Design the 7 inch propeller that turns anticlockwise, seen from above, on a camera quadcopter. It sits on a flat motor face 13 mm across, round a 5 mm shaft that stands 14 mm above the face and is threaded M5 from 5 mm up. A flanged lock nut, 11.5 mm across and 5.4 mm high, clamps it. The nearest rotor axis is 202 mm away and carries a propeller of the same diameter. Each must give about 23 N at 22,000 rpm from 0.30 N m. Hirers break them often; the aircraft alone take 2,000 a year, and spares come on top.

At these numbers, with spares to come, injection moulding in polycarbonate is the natural choice, and it bends before it shatters. Three blades on a 180 mm circle leave 22 mm to the neighbouring disc. The pitch is about 90 mm at three quarters of the radius, and the chord is widest, about 18 mm, a third of the way out.

A blade weighs some 2.3 g with its centre 42 mm out, so it pulls 500 N at full speed. Where it leaves the hub blend it has 29 mm², which gives 17 MPa before thrust bending; a spin test must cover the sum. The blades thin from 3.4 mm at the root to 1.3 at the tip, and the trailing edge is kept at 0.5 so that it fills.

The hub is solid, 13.5 mm across and 7.5 high, which leaves the nut its full thread. Hub and bore have 1° and 0.5° of draft. Under the blades only the lower half of the mould can form the hub's wall, and a hub that widened all the way down to the motor face would catch it by up to 0.08 mm. So the hub is widest from 4 to 4.8 mm up, where the parting line runs from blade to blade, and tapers 1° from there both ways. Its lower end is still 13.4 mm across and covers the motor face. Friction on its two end faces drives it: at a coefficient of 0.1 and a mean radius of 4.5 mm, 0.30 N m needs about 330 N of clamping.

CAD program (FreeCAD, mm):

```python
"""Propeller CCW."""

from math import hypot, radians, tan
import FreeCAD as App
import Part
from FreeCAD import Vector

HUB_D, HUB_H, HUB_BORE, BLADES, HUB_DRAFT = 13.5, 7.5, 5.1, 3, 1
PARTING = (4, 4.8)  # the mould's parting line passes round the hub between these heights; the wall is straight there, and tapers above and below
LAND, TAPER_POWER = 0.5, 8
BLADE = [(4.5, 4.8, -4.8, 4.6, 2.6, 3.4, 1.4), (5.5, 5.0, -4.8, 4.9, 2.3, 3.3, 1.3), (6.5, 5.2, -4.8, 5.2, 2.1, 3.2, 1.2), (7.5, 5.5, -4.8, 5.4, 1.8, 3.1, 1.1),
         (9, 5.9, -4.9, 5.8, 1.5, 3.0, 1.0), (11, 6.7, -5.2, 6.1, 1.1, 2.7, 0.7), (14, 7.9, -5.7, 6.5, 0.8, 2.4, LAND), (21, 9.9, -6.2, 6.8, 0.6, 2.1, LAND),
         (30, 11.0, -5.9, 6.7, 0.7, 1.9, LAND), (42, 11.2, -5.0, 6.1, 0.9, 1.8, LAND), (56, 10.5, -4.1, 5.0, 1.2, 1.7, LAND), (70, 8.7, -3.7, 3.9, 1.4, 1.6, LAND),
         (80, 6.4, -3.9, 3.2, 1.5, 1.5, LAND), (85, 4.8, -4.1, 2.9, 1.5, 1.5, LAND), (88, 3.0, -4.2, 2.6, 1.5, 1.4, LAND), (90, -0.2, -4.3, 2.1, 1.5, 1.3, LAND)]
BLEND_L, BLEND_H = 2.5, 0.9  # the blend of each skin into the hub
CAMBER, NOSE, SKIN_SPOTS = 0.035, 0.15, 10  # camber and length of the round nose, as shares of the chord


def blade_point(row, hand, t, skin=0):
    """At the share t of the chord from the leading edge: skin 1 on the back, -1 on the face, 0 on the camber line."""
    r, lead, trail, z_lead, z_trail, thick, land = row
    across = lead + (trail - lead) * t
    blend = BLEND_H * min(max(1 - (hypot(r, across) - HUB_D / 2) / BLEND_L, 0), 1.1) ** 2
    half = (thick / 2 - (thick - land) / 2 * t ** TAPER_POWER + blend) * (1 - max(1 - t / NOSE, 0) ** 2) ** 0.5 if skin else 0
    return Vector(r, hand * across, z_lead + (z_trail - z_lead) * t + CAMBER * (lead - trail) * 4 * t * (1 - t) + skin * half)


hand = 1

sections, spots = [], [k / SKIN_SPOTS for k in range(-SKIN_SPOTS, SKIN_SPOTS + 1)]
for row in BLADE:
    skin = [blade_point(row, hand, u * u, 1 if u > 0 else -1) for u in spots]
    aerofoil = Part.BSplineCurve()
    aerofoil.interpolate(Points=skin, Parameters=spots)
    sections.append(Part.Wire([aerofoil.toShape(), Part.LineSegment(skin[-1], skin[0]).toShape()]))
blade = Part.makeLoft(sections, True, False, False, 8)

slope, (low, high) = tan(radians(HUB_DRAFT)), PARTING
profile = [
    Vector(HUB_BORE / 2 + HUB_H * slope / 2, 0, 0),
    Vector(HUB_D / 2 - low * slope, 0, 0),
    Vector(HUB_D / 2, 0, low),
    Vector(HUB_D / 2, 0, high),
    Vector(HUB_D / 2 - (HUB_H - high) * slope, 0, HUB_H),
    Vector(HUB_BORE / 2, 0, HUB_H),
]
hub = Part.Face(Part.makePolygon(profile + profile[:1])).revolve(Vector(0, 0, 0), Vector(0, 0, 1), 360)
blades = [blade.rotated(Vector(0, 0, 0), Vector(0, 0, 1), k * 360 / BLADES) for k in range(BLADES)]
propeller = hub.fuse(blades).removeSplitter()

result = propeller
Part.show(result)
```
